This piece joins the tubular rod of an electric actuator to a swivel, so that the actuator can twist freely. From the rod's end shoulder, a male M36 x 1.5 thread stands up 18 mm. A double-row ball bearing, 20 x 47 x 20.6 mm, starts at 29 mm; the pin in it reaches 9 mm below the bearing and carries a 32 mm locknut there. A fork turns above, its face at 58 mm, and the actuator's body comes up to 16 mm below the shoulder. The force is up to 22.6 kN, pushing and pulling. It must come apart with hand tools, in a dry room. We need 30 a year.

Push and pull take different ways through this head. Pushing, the bearing's outer ring sits on a shoulder between 40 and 47 mm diameter. The bearing's corner is rounded by 1 mm or more, so they meet only up to 45 mm: 334 mm², or 68 MPa at 22.6 kN. Pulling, it bears over the same area on a threaded steel ring in the head's top, where 5 mm of M50 x 1.5 thread offers about 380 mm² in shear, or 60 MPa. S355 suits both. A standard circlip for a 47 mm bore would be simpler, but the rounded corner would press on it clear of its groove and dish it, so that it would hold only about 16 kN of the 22.6 kN pull.

I ask for the ring as a separate piece of S355, 6 mm thick, with a 40 mm bore and two 3 mm holes for a pin spanner. It clamps the bearing without play and ends 0.4 mm below the head's top. Low-strength threadlocker secures it, and still lets the pin spanner undo it.

The head is turned from bar, 60 mm in diameter, which leaves 4.75 mm of wall outside the relief below the ring's thread. That relief is 3 mm wide, for the threading tool to run out, and leaves the bearing 16.6 mm of seat. The rod's thread runs 19 mm deep. Above it a 40 mm bore clears the locknut and leaves the pin's tail 2 mm above the rod's end. At 56 mm high the head stays 2 mm short of the fork.

Two 6 mm holes in its side take a hook spanner. Blackening is enough indoors.

CAD program (OpenSCAD, mm):

```openscad
// Rod head.

$fn = 96;

eps = 0.1;

LEAD_IN = 0.5;
ROD_THREAD = 36;
HEAD_D = 60;
HEAD_H = 56;
HEAD_THREAD_L = 19;
HEAD_SEAT = 29;
SWIVEL_BEARING = [20, 47, 20.6];  // 3204 2RS
RING_THREAD = 50;  // M50 x 1.5, for the ring that holds the bearing
RELIEF = [50.5, 3];  // below that thread: diameter, width

// A blind hole from z = 0 upwards, with the cone of the drill's point.
module drill(d, depth) {
    rotate_extrude()
        polygon([[0, -eps], [d / 2, -eps], [d / 2, depth], [0, depth + 0.3 * d]]);
}

// Revolves a list of [diameter, z] about z.
module turned(outline) {
    rotate_extrude()
        polygon([for (p = outline) [p[0] / 2, p[1]]]);
}

RING_THREAD_Z = HEAD_SEAT + SWIVEL_BEARING[2] + LEAD_IN;  // the ring lies on the bearing, and its thread starts above its chamfer
RELIEF_Z = RING_THREAD_Z - RELIEF[1];

seat = SWIVEL_BEARING[1];

module head() {
    difference() {
        turned([
            [ROD_THREAD, 0],
            [HEAD_D - 2, 0],
            [HEAD_D, 1],
            [HEAD_D, HEAD_H - 1],
            [HEAD_D - 2, HEAD_H],
            [RING_THREAD + 2 * LEAD_IN, HEAD_H],
            [RING_THREAD, HEAD_H - LEAD_IN],
            [RING_THREAD, RING_THREAD_Z],
            [RELIEF[0], RING_THREAD_Z],
            [RELIEF[0], RELIEF_Z],
            [seat + 2 * LEAD_IN, RELIEF_Z],
            [seat, RELIEF_Z - LEAD_IN],
            [seat, HEAD_SEAT],
            [seat - 7, HEAD_SEAT],
            [seat - 7, HEAD_THREAD_L],
            [ROD_THREAD, HEAD_THREAD_L]
        ]);

        // for a hook spanner
        for (a = [0, 180])
            rotate([0, 0, a])
                translate([HEAD_D / 2, 0, HEAD_THREAD_L / 2])
                    rotate([0, -90, 0])
                        drill(6, 5);
    }
}

head();
```
